Design the crank that raises a robot's mop, 600,000 a year. It sits on a small gearmotor with a level 3 mm shaft, flatted by 0.5 mm and 5 mm long. Distances along the shaft are from the motor's face.

It lifts a flat collar, 22 mm across, from below. The collar's vertical axis is 17 mm from the face, its underside starts 1.9 mm below the shaft's axis, and its stem is 5.5 mm thick. Half a turn must lift the collar 8 mm, after 1.2 mm of free travel at the bottom.

A fixed block must stop the crank at both ends of that half turn. It reaches from 0.1 to 4.4 mm along the shaft. Its side face is 2.6 mm beside the shaft's axis, and its top 2.6 mm below it. The motor is limited to 0.12 N m.

Half a turn moves the pin by twice its throw, so (8 + 1.2) / 2 gives 4.6 mm. At the motor's limit a collar jammed halfway then loads the pin with 0.12 / 0.0046 = 26 N. That is the least, since the lever shortens toward both ends. Where the pin first meets the collar it is 3.1 mm, and the load 0.12 / 0.0031 = 39 N.

The pin is 3 mm thick and reaches 11.5 mm from the motor's face. That is 5.5 mm under the collar and still clear of the stem. With 39 N at its tip the root sees 39 x 6.5 / 2.8 = 91 MPa, easy for steel. A jam just short of the top is harder, so the crank is of 42CrMo4, hardened to a yield stress of at least 900 MPa. The pin then bears 900 x 2.8 / 6.5 = 390 N, which the motor reaches only at a lever of 0.3 mm, in the last 0.01 mm of the lift.

Two arms at right angles, each 2.6 mm to either side of its centre line, do the stopping. The pin's arm meets the block's side when down, and the second arm lands on its top when up. Both start 0.7 mm from the motor.

Metal injection moulding makes the flatted bore, both arms and the offset pin in one piece. At this size and number, milling would cost far more.

CAD program (CadQuery, mm):

```python
"""Lift crank. On the N20's flatted shaft, along z from its face. The arm meets the case's block when down, and the tail when up."""

from math import sqrt
import cadquery as cq

DRAFT = 0.6
MOP_LIFT = 8
MOP_DIP = 1.2  # the pin goes so far below the collar, so that the floor and not the crank carries the lowered mop
CRANK_PIN = 3
CRANK_ARM = 2.6
CRANK_THROW = (MOP_LIFT + MOP_DIP) / 2


def flatted(d, flat):
    r, x = d / 2, d / 2 - flat
    y = sqrt(r**2 - x**2)
    return cq.Workplane("XY").moveTo(x, -y).threePointArc((-r, 0), (x, y)).close()


base = cq.Workplane("XY", origin=(0, 0, 0.7))
part = base.circle(7 / 2).extrude(5 - 0.7, taper=DRAFT)
for x, y, angle in ((CRANK_THROW / 2, 0, 0), (0, CRANK_THROW / 2, 90)):
    arm = base.center(x, y).slot2D(CRANK_THROW + 2 * CRANK_ARM, 2 * CRANK_ARM, angle).extrude(5 - 0.7, taper=DRAFT)
    part = part.union(arm)

pin = cq.Workplane("XY", origin=(CRANK_THROW, 0, 5)).circle((CRANK_PIN + 0.06) / 2).extrude(11.5 - 5, taper=DRAFT)
part = part.union(pin).cut(flatted(3.04, 0.5).extrude(5))

result = part
```
